Between the hatch and the end of a flat robot, the top is closed by a removable panel. Loaded pallets pass over it with little room, and a fitter may tread on it.

Datum: the robot's middle; x across, y along.
- Neighbours at the same level: side covers from x = 341 outward, the hatch up to y = 939, a soft safety strip from y = 1,558, which stops the lifts when pressed.
- Supports at height 314: rails with M5 threads at x = 315 either way, y = 965, 1,200 and 1,510, and a cross rib with one at x = 0, y = 965. The frame's end plate, from y = 1,550 to 1,558, has its top at 313 and no threads.
- Two separate stiffening ribs, 540 long, are fixed under it at y = 1,150 and 1,350. They hang 2 mm over the frame's main beams, set down on them under a foot, and so take a person's weight.
- Its top may not stand higher than 317.
- One person lifts it off.
- 120 a year. Meltwater drips on it.

The ribs carry a fitter's weight, so the panel only has to bridge about 200 mm between them, and as much from the last rib to the frame's end plate. A flat 2 mm sheet of S235 does that, and its top lies at 316. At 678 x 615 mm it weighs 6.5 kg without its ribs, which one person lifts easily.

It stays flat, with no turned-down edges: at its ends these would foul the cross rib and the frame's end plate, and its sides need none, as they are screwed to the rails. The laser cuts outline and holes in one go, and powder coating keeps the salt off.

A seam of 2 mm remains to the hatch and to each side cover. Seven holes of 6 mm give the M5 screws 1 mm of play, so the panel can be set to even seams. The edge at the frame's end has no screw in its middle. Under a foot it sinks 1 mm and rests on the end plate. Upward it has only 1 mm to the limit of 317, over 630 mm between screws. So each coated panel is checked there with a straightedge, and straightened if it bows up by more than 0.5 mm.

That edge ends at y = 1,556, 2 mm short of the safety strip: with no gap, the screws' play or the coat could press the strip and stop the lifts. It still reaches 6 mm over the end plate.

The part in FreeCAD (millimetres):

```python
"""Deck panel. x and y count from the robot's middle; z = 0 is the panel's top, 316 over the floor."""

import FreeCAD as App
import Part
from FreeCAD import Vector

SKIN = 2
COVER_Y = 1558
SEAM_X = 340
HATCH_Y = 940
SEAM = 2
SEAM_SCREW = 25
DECK_SCREWS = (HATCH_Y + SEAM_SCREW, 1200, 1510)
CLEAR = {3: 3.4, 4: 4.5, 5: 5.5, 6: 6.6, 8: 9, 10: 11, 12: 13.5, 16: 17.5}
BOTH = (-1, 1)


def holes(shape, points, d, depth):
    """Holes that go down from z = 0."""
    return shape.cut([Part.makeCylinder(d / 2, depth, Vector(px, py, -depth)) for px, py in points])


x, y = SEAM_X - SEAM / 2, HATCH_Y + SEAM / 2
panel = Part.makeBox(2 * x, COVER_Y - SEAM - y, SKIN, Vector(-x, y, -SKIN))  # stays a seam clear of the safety strip
panel = holes(panel, [(s * (SEAM_X - SEAM_SCREW), y) for s in BOTH for y in DECK_SCREWS] + [(0, DECK_SCREWS[0])], CLEAR[5] + 0.5, SKIN)

result = panel
Part.show(result)
```
